In our pipette one piece on the plunger rod does two jobs: it carries the seal of an air brake, and a magnet holds it at the end of the stroke.

Heights run from its lower face. The rod has a ground seat of 3.224 mm from 1.6 to 5 mm, and is 3 mm below that. At 5 mm a hexagon, 3.5 mm across flats, bears down on the piece. It runs in a 12 mm plastic bore with a 9 × 12 × 2 cup seal, lips up. Its lower face lands on a brass ring, 8 mm inside and 11.8 outside. Within that ring sits a 7 × 3.5 mm ring magnet in a 7.94 mm steel pot. The pot's rim comes to 0.05 mm from the face, and the pull should be 15 N.

The thumb may push with 30 N. Keep the air trapped beneath and around it small. 20,000 a year, greased seals, indoor use.

The magnet decides the material: it must be magnetic and not rust, so 430 stainless, turned from bar.

I leave the body solid. That gives the magnet's field a full path across the pot and leaves no hollow to hold air. The lower face is plain, as it must meet both the brass ring and the magnet's gap squarely.

The outside is 11.7 mm, 0.15 mm clear of the bore all round, so only the seal rubs. The seal's groove is 9 mm across and 2.3 mm wide, 0.3 more than the seal. It starts 1.5 mm up, which leaves a solid land next to the magnet and a 1.2 mm land above.

The bore is 3.2 mm, a 0.024 mm press on the rod's seat. As the rod rises, the press has to carry the magnet's 15 N, the air brake's suction and a little seal drag. Even a full vacuum beneath the piece, on 106 mm², adds no more than 11 N, which makes 26 N and the drag, say 27 N. Over the seat's 3.4 mm, at a friction of 0.1, that takes 8 MPa of grip, and this press between steels gives over ten times as much. The thumb's 30 N comes through the hexagon's face, on about 2.6 mm², or 12 MPa.

CAD program (FreeCAD, mm):

```python
"""Damper piston."""

import FreeCAD as App
import Part
from FreeCAD import Vector

SEAT_D = 3.2
DAMPER_D, DAMPER_H, LAND, GROOVE_D, GROOVE_W = 11.7, 5, 1.5, 9, 2.3


def turned(*profile):
    """Revolves an outline of (radius, z) about Z."""
    points = [Vector(x, 0, z) for x, z in profile]
    outline = Part.Face(Part.makePolygon(points + points[:1]))
    return outline.revolve(Vector(0, 0, 0), Vector(0, 0, 1), 360)


r, root = DAMPER_D / 2, GROOVE_D / 2
# also the magnet's keeper; solid, so that the damper holds little air at home
piston = turned((SEAT_D / 2, 0), (r - 0.2, 0), (r, 0.2), (r, LAND), (root, LAND), (root, LAND + GROOVE_W), (r, LAND + GROOVE_W), (r, DAMPER_H), (SEAT_D / 2, DAMPER_H))

result = piston
Part.show(result)
```
